This gear drives the output of a tiny servo and carries the highest tooth load of the three on the way there. Heights count from its underside.

- Pin: 0.7 mm, ground steel, fixed.
- Below: it rests on another gear's hub, 1.2 mm across, which turns at a different speed.
- Above: a fixed thrust face at z 4.35.
- Driven by a nylon pinion of 9 teeth, module 0.2, shift +0.25, axis 3.9 mm away, teeth from z -0.25 to 1.6.
- That pinion's own wheel, 6.5 mm across, turns partly under this gear, with its top at z -0.25.
- Drives an acetal sector cut from a 19-tooth wheel, module 0.3, shift -0.25, also 3.9 mm away, at z 1.7 to 4.25.
- Pressure angle 25°, greased.
- Load: 10 N on the teeth that drive the sector.
- Walls 3.4 mm from the axis.
- Long acetal sleeves under 0.8 mm don't fill on the machines used.
- 200,000 a year.

Ten newtons on a tooth of module 0.3 decides the shape. The centres allow seven teeth, shifted outward by 0.25 for thicker roots, and they run the sector's full 2.55 mm. That makes a sleeve 2.8 mm long with a 0.44 mm rim, so I use PA6, which fills where acetal wouldn't.

The wheel has 30 teeth. It sees 10.2 N x 1.05 / 3.0 = 3.6 N plus friction, on module 0.2. A face of 1.45 mm brings its load per face width and module close to the pinion's, about 12 against 13 N/mm². It ends 0.25 mm under the sector.

The pinion runs right up to the top, with no hub, and keeps 0.1 mm of end play. The bore is 0.72 mm.

I estimate 51 MPa in the pinion's roots. PA6 yields at about 80 MPa dry, but at only about 45 MPa once it has taken up moisture from the air, so in use the roots are some 13% over at full load. As drawn in PA6 the pinion is too weak. Before it is made, the material must change to unfilled PEEK, which yields at about 95 MPa dry or damp; the shape can stay. Ordinary PEEK would fill the sleeve no better than acetal, so it takes an easy-flow grade for thin walls, and a machine that melts it at nearly 400 °C into a mould at nearly 200 °C; those set up for nylon and acetal seldom can. A test has to confirm the teeth and the filling of the sleeve.

The model, in FreeCAD:

```python
"""Gear C."""

import math

import FreeCAD as App
import Part
from FreeCAD import Vector

LEAD_IN = 0.15


class Mesh:
    def __init__(self, module, pinion, wheel, shift, backlash):
        self.module = module
        self.pinion = pinion
        self.wheel = wheel
        self.shift = shift
        self.backlash = backlash


MESH_3, MESH_4 = Mesh(0.2, 9, 30, 0.25, 0.02), Mesh(0.3, 7, 19, 0.25, 0.02)
PRESSURE_ANGLE = 25  # for strong roots on pinions of few teeth
ADDENDUM, TIP_GAP = 0.95, 0.04  # in modules, and in mm between tip and root
RUN_PLAY = 0.02  # on the diameter; the bores are precision-moulded to 0.005, and the pins ground
FACE_A, FACE_B, FACE_C, FACE_OUT = 0.6, 0.6, 1.45, 2.55
WHEEL_GAP = 0.25
GEAR_BOSS_H = 0.15
DIMPLE_D, DIMPLE_DEPTH = 0.8, 0.2  # each wheel's gate is sunk in its underside
WHEEL_GATE_R = 2.1
DECK = 9.8  # the floor under the gears; this and the next five levels count from the servo's underside, but the gear is drawn from z = 0
GEAR_A_Z = DECK + GEAR_BOSS_H
GEAR_B_Z = GEAR_A_Z + FACE_A + WHEEL_GAP
GEAR_C_Z = GEAR_B_Z + FACE_B + WHEEL_GAP
OUTPUT_Z = GEAR_C_Z + FACE_C + WHEEL_GAP
GEAR_C_TOP = OUTPUT_Z + FACE_OUT
PIN_D = 0.7


def polar(r, degrees):
    return Vector(r * math.cos(math.radians(degrees)), r * math.sin(math.radians(degrees)), 0)


def spline(points):
    curve = Part.BSplineCurve()
    curve.interpolate(points)
    return curve.toShape()


def bore(d, mouth, end, lead_in=LEAD_IN):
    """A bore from z = mouth up to z = end with a lead-in at its mouth."""
    cone = Part.makeCone(d / 2 + lead_in, d / 2, lead_in, Vector(0, 0, mouth))
    return cone.fuse(Part.makeCylinder(d / 2, end - mouth - lead_in, Vector(0, 0, mouth + lead_in)))


def tip_radius(mesh, count, shift):
    return mesh.module * (count / 2 + shift + ADDENDUM)


def root_radius(mesh, count, shift):
    return mesh.module * (count / 2 + shift - ADDENDUM) - TIP_GAP


def teeth(z, mesh, count, shift, thinning, first):
    """An involute gear's section at height z with full-round roots; its first tooth points at that angle."""
    alpha, step = math.radians(PRESSURE_ANGLE), 360 / count
    base_r, tip_r, root_r = mesh.module * count / 2 * math.cos(alpha), tip_radius(mesh, count, shift), root_radius(mesh, count, shift)
    half_at_base = (math.pi / 2 + 2 * shift * math.tan(alpha) - thinning / mesh.module) / count + math.tan(alpha) - alpha

    def roll_at(r):
        return math.sqrt(max((r / base_r) ** 2 - 1, 0))

    def half_tooth(roll):
        return half_at_base - roll + math.atan(roll)

    # The root's round touches both flanks; they start from it, or from the base circle
    round_r = 0
    for _ in range(30):
        round_r = base_r * (math.pi / count - half_tooth(roll_at(root_r + round_r)))
    start = max(roll_at(root_r + round_r) - round_r / base_r, 0)
    rolls = [start + (roll_at(tip_r) - start) * math.sqrt(k / 5) for k in range(6)]
    flank = [(base_r * math.hypot(1, roll), math.degrees(half_tooth(roll))) for roll in rolls]
    (foot_r, foot), tip = flank[0], flank[-1][1]
    edges = []
    for a in (first + k * step for k in range(count)):
        edges += [
            spline([polar(r, a - half) for r, half in flank]),
            Part.LineSegment(polar(tip_r, a - tip), polar(tip_r, a + tip)).toShape(),
            spline([polar(r, a + half) for r, half in reversed(flank)]),
            Part.Arc(polar(foot_r, a + foot), polar(root_r, a + step / 2), polar(foot_r, a + step - foot)).toShape(),
        ]
    section = Part.Face(Part.Wire(edges))
    section.translate(Vector(0, 0, z))
    return section


def pinion_teeth(z, mesh, toward):
    """A tooth points toward the wheel."""
    return teeth(z, mesh, mesh.pinion, mesh.shift, 0, toward)


def wheel_teeth(z, mesh, toward):
    """A gap points toward the pinion."""
    return teeth(z, mesh, mesh.wheel, -mesh.shift, mesh.backlash, toward + 180 / mesh.wheel)


def gate_dimple(r):
    """In a wheel's underside; the gate breaks off inside it, clear of the next wheel"""
    return Part.makeCone(DIMPLE_D / 2, (DIMPLE_D - DIMPLE_DEPTH) / 2, DIMPLE_DEPTH, Vector(-r, 0, 0))


wheel = MESH_3
pinion = MESH_4
toward_driver = 0
toward_driven = 0
face = FACE_C
height = GEAR_C_TOP - GEAR_C_Z
hub = 0
shaft_d = PIN_D

gear = wheel_teeth(0, wheel, toward_driver).extrude(Vector(0, 0, face))
gear = gear.fuse(pinion_teeth(face, pinion, toward_driven).extrude(Vector(0, 0, height - face - hub))).removeSplitter()
gear = gear.cut(bore(shaft_d + RUN_PLAY, 0, height, lead_in=LEAD_IN / 2))
gear = gear.cut(gate_dimple(WHEEL_GATE_R))

result = gear
Part.show(result)
```
